- Lower half of a toy robot's greased drive gearbox. It also guides the swivelling wheel carrier below.
- Datum: swivel axis, rear +y, heights from the floor, mm.
- Base: flat top at 23 with a 9.4 hole on the axis; posts 4.8 across for 2.3 screws, tops at 30.35, at (15, 5.5) and (-15, -5.5).
- Carrier's neck: 6.4 across at 20.5, tapering 0.55 degrees a side to 32. Through it runs a 3.5 shaft; a gear starts on that at 34.
- Lay shaft: 2.0 across, at (-5, 9.23), foot at 24.3; its wheel starts at 30.35.
- Motor: lying along y at x -12.5, height 31.85. Can 20.1 x 15.1 x 25, front at y 17.23, nose 6.15, tail 10 across. Its tabs point down, 23 behind the front, with leads and plug already fitted. A worm on its shaft, 6 across, from y 14.53 to 4.83, drives the lay shaft's wheel, 11 across.
- Lid: joint at 31.85, screws 2.3 at (0, -14.5), (3.6, 25), (-28.6, 30).
- Side load on the neck 2.6 N.
- 200,000 a year.

Three things turn in this piece, so I mould it in acetal and let the plastic be the bearing.

A sleeve 9.2 mm across centres in the base's hole and rises to 33.8. Its bore is 6.6 and tapers with the neck, so the play stays 0.2 over 11 mm and the carrier can tilt by only about 1 degree. A cap 1.4 thick closes the sleeve, and its 3.7 hole bears the shaft.

The lay shaft runs in a post with a 2.2 bore and stands on the tray's floor, which backs it when a hub is pressed on from above.

A half-round seat of 6.25 holds the motor's nose, and the floor and side walls hold its can. A notch 13 wide, open through floor and rear wall, lets the motor be laid in with its plug on.

Two lugs have recesses 1 deep that drop over the base's posts. Three pillars take the lid's screws, and their 1 mm spigots centre the lid. Walls are 1.4.

The part in build123d (millimetres):

```python
"""Gearbox tray."""

import math
from functools import cache
from build123d import *

ADD = Mode.ADD
CUT = Mode.SUBTRACT


def polar(r, angle, about=(0, 0)):
    return about[0] + r * math.cos(math.radians(angle)), about[1] + r * math.sin(math.radians(angle))


def lean(height, draft=1.0):
    """How far a wall with this draft moves over that height."""
    return height * math.tan(math.radians(draft))


WALL = 1.5
THIN = 1.4
DRAFT, RIB_DRAFT, NECK_DRAFT = 1.0, 0.6, 0.55
PLAY = 0.2
SHAFT_D, STOUT_D, SHOULDER = 2.0, 2.5, 0.5
RUN_D = SHAFT_D + PLAY
STOUT_COLLAR_D = STOUT_D + 2 * SHOULDER
PILOT = 1.9
CLEAR = 2.6
POST_D, SPIGOT = 4.8, 1
MOTOR_D, MOTOR_FLAT, MOTOR_L, NOSE_D, NOSE_L, TAIL_D, TAIL_L = 20.1, 15.1, 25, 6.15, 1.7, 10, 2.3  # 130 can
TAB_X = 4.5
TAB_BACK = 23
WELL_TOP_Z = 23
SLEEVE_D = 9.2
SLEEVE_Z = 20.8
NECK_D = 6.4
NECK_Z = 32
MODULE = 0.5
WORM_WHEEL_TEETH = 20
PINION_TEETH = 12
OUTPUT_TEETH = 30
PULLEY_TEETH = 20
WORM_D = 5
WORM_L = 9.7
PULLEY_X = MODULE * PULLEY_TEETH / 2
SPUR_CENTRES = MODULE * (PINION_TEETH + OUTPUT_TEETH) / 2
LAY_ANGLE = math.degrees(math.acos(-PULLEY_X / SPUR_CENTRES))
LAY = polar(SPUR_CENTRES, LAY_ANGLE)
MOTOR_X, MOTOR_Y = LAY[0] - (MODULE * WORM_WHEEL_TEETH + WORM_D) / 2, LAY[1] + 8  # the face of its can; the shaft points forward
TRAY_FLOOR_Z = WELL_TOP_Z + 1.3
SPLIT_Z = TRAY_FLOOR_Z + MOTOR_FLAT / 2
FACE, OUTPUT_Z = 3, 34
WORM_WHEEL_Z = SPLIT_Z - FACE / 2
WORM_GAP = 1  # to the motor's nose: the worm thrusts that way, and takes up the rotor's end play without touching it
WORM_START = NOSE_L + WORM_GAP
LID_SCREWS, BOX_SCREWS = [(0, -14.5), (3.6, 25), (-28.6, 30)], [(15, 5.5), (-15, -5.5)]
LUG_Z, LUG_D, TRAY_LUG_D = SPLIT_Z - WALL, 7.4, 6.4
LAY_SHAFT_Z = TRAY_FLOOR_Z


def turned(profile, mode=ADD):
    """Revolves (r, z) corners about the upright axis; a third number rounds that corner."""
    with BuildSketch() as section:
        Polygon(*[p[:2] for p in profile], align=None)
        for p in profile:
            if len(p) > 2:
                fillet(section.vertices().sort_by_distance(p[:2])[0], p[2])
    add(Solid.revolve(Plane.XZ * section.face(), 360, Axis.Z), mode=mode)


def prism(outline, z0, z1, mode=ADD, draft=DRAFT):
    """Extrudes an outline from z0 to z1, up or down. It narrows on its way by the draft, or widens by a negative one."""
    way = math.copysign(1, z1 - z0)
    solid = Solid.extrude(Pos(0, 0, z0) * outline.face(), (0, 0, z1 - z0))
    if draft:
        sides = [f for f in solid.faces() if abs(f.normal_at().Z) < 0.5]
        solid = solid.draft(sides, Plane((0, 0, z0), z_dir=(0, 0, way)), draft)
    add(solid, mode=mode)


def block(xs, ys, z0, z1, mode=ADD, draft=DRAFT, corner=0):
    """A rectangular prism over the spans xs and ys."""
    with BuildSketch() as plan:
        with Locations((sum(xs) / 2, sum(ys) / 2)):
            Rectangle(abs(xs[1] - xs[0]), abs(ys[1] - ys[0]))
        if corner:
            fillet(plan.vertices(), corner)
    prism(plan.sketch, z0, z1, mode, draft)


def post(d, z0, z1, mode=ADD, draft=RIB_DRAFT):
    """A round boss or hole, d across at z0."""
    turned([(0, z0), (d / 2, z0), (d / 2 - lean(abs(z1 - z0), draft), z1), (0, z1)], mode)


def bore(d, z0, z1, lead=0.3, draft=0):
    """A hole with a lead-in at z0. The shafts' bearings have no draft; the neck's tapers with it."""
    way = math.copysign(1, z1 - z0)
    turned([(0, z0), (d / 2 + lead, z0), (d / 2, z0 + way * lead), (d / 2 - lean(abs(z1 - z0), draft), z1), (0, z1)], CUT)


def pilot(d, z0, z1):
    """The cored hole in which a screw cuts its thread."""
    bore(d, z0, z1, draft=RIB_DRAFT)


def post_seat(z):
    """A recess under a lug, which centres it on the top of a post at z."""
    r = (POST_D + PLAY) / 2
    turned([(0, z - SPIGOT), (r + 0.3, z - SPIGOT), (r + 0.02, z - SPIGOT + 0.3), (r, z), (0, z)], CUT)


def span(width, middle=0):
    return middle - width / 2, middle + width / 2


def slot_outline(length, width, at=(0, 0), turn=0):
    with BuildSketch() as plan:
        with Locations(at):
            SlotOverall(length, width, rotation=turn)
    return plan.sketch


GEAR_ROOM_R, WORM_ROOM = 8.6, 4.2
MOTOR_ROOM = (span(MOTOR_D + PLAY, MOTOR_X), (MOTOR_Y - 0.1, MOTOR_Y + MOTOR_L + 0.2))


def gear_room_outline(grow):
    r, x, y = GEAR_ROOM_R + grow, MOTOR_X - WORM_ROOM - grow, MOTOR_Y - THIN + grow
    with BuildSketch() as plan:
        with BuildLine():
            CenterArc((0, 0), r, 215, 145)
            Polyline((r, 0), (r, y), (x, y), (x, MOTOR_Y - WORM_START - WORM_L - 1 - grow * 0.7), polar(r, 215))
        make_face()
    return plan.sketch


def gearbox_half(gear_end, motor_end):
    """Walls and floor of one half, from the split to the inside heights given, still solid; gearbox_rooms hollows it and cuts the seats of the motor."""
    way = math.copysign(1, gear_end - SPLIT_Z)
    thick = TRAY_FLOOR_Z - WELL_TOP_Z if way < 0 else THIN
    prism(gear_room_outline(THIN), SPLIT_Z, gear_end + way * thick)
    block(*[(low - THIN, high + THIN) for low, high in MOTOR_ROOM], SPLIT_Z, motor_end + way * thick, corner=1.5)


def motor_seats():
    with BuildPart() as seats:
        with Locations(Location((MOTOR_X, MOTOR_Y, SPLIT_Z), (-90, 0, 0))):
            post(NOSE_D + 0.1, -2 * THIN, 1, draft=0)
            post(TAIL_D + 0.1, MOTOR_L - 1, MOTOR_L + 2 * TAIL_L, draft=0)
    return seats.solids()


def gearbox_rooms(gear_end, motor_end):
    prism(gear_room_outline(0), SPLIT_Z, gear_end, CUT)
    block(*MOTOR_ROOM, SPLIT_Z, motor_end, CUT, RIB_DRAFT)
    add(motor_seats(), mode=CUT)


def lug_outline(at, d, toward):
    """A lug round a screw, drawn back into the wall that lies at that angle from it."""
    return slot_outline(d + 8, d, polar(4, toward, at), toward)


LID_LUGS, BOX_LUGS = list(zip(LID_SCREWS, (90, 180, 0))), list(zip(BOX_SCREWS, (180, 45)))


@cache
def lead_notch():
    """Open through the tray's floor and rear wall, so that the motor is laid in with its leads and plug on."""
    with BuildPart() as notch:
        block(span(2 * TAB_X + 4, MOTOR_X), (MOTOR_Y + TAB_BACK - 2.5, MOTOR_Y + MOTOR_L + 3 * TAIL_L), WELL_TOP_Z, SPLIT_Z, draft=-DRAFT)
    return notch.part


@cache
def make_gearbox_tray():
    r, bearing, cap, top = SLEEVE_D / 2, (NECK_D + PLAY) / 2, NECK_Z + 2 * PLAY, OUTPUT_Z - PLAY
    with BuildPart() as tray:
        gearbox_half(TRAY_FLOOR_Z, TRAY_FLOOR_Z)
        for at, toward in LID_LUGS:
            prism(lug_outline(at, TRAY_LUG_D, toward), SPLIT_Z, LUG_Z)
        for at, toward in BOX_LUGS:
            prism(lug_outline(at, LUG_D, toward), SPLIT_Z, LUG_Z - SPIGOT)
        with Locations(*LID_SCREWS):
            post(POST_D, SPLIT_Z, WELL_TOP_Z)
            post(POST_D, SPLIT_Z, SPLIT_Z + SPIGOT, draft=5)
        gearbox_rooms(TRAY_FLOOR_Z, TRAY_FLOOR_Z)
        add(lead_notch(), mode=CUT)
        # A sleeve that centres in the base's well, bears the whole of the carrier's neck, and the output shaft in its cap
        turned([(0, SLEEVE_Z), (r - 0.4, SLEEVE_Z), (r - 0.04, SLEEVE_Z + 0.5), (r, WELL_TOP_Z), (r - 0.12, top, 0.5), (0, top)])
        bore(2 * bearing, SLEEVE_Z, cap, draft=NECK_DRAFT)
        bore(STOUT_COLLAR_D + PLAY, top, cap)
        with Locations(LAY):
            post(4.4, WORM_WHEEL_Z - PLAY, WELL_TOP_Z + 1, draft=-RIB_DRAFT)
            bore(RUN_D, WORM_WHEEL_Z - PLAY, LAY_SHAFT_Z)
        with Locations(*LID_SCREWS):
            pilot(PILOT, SPLIT_Z + SPIGOT, TRAY_FLOOR_Z)
        with Locations(*BOX_SCREWS):
            post_seat(LUG_Z)
            post(CLEAR, SPLIT_Z, LUG_Z, CUT, 0)
    return tray.part


result = make_gearbox_tray()
```
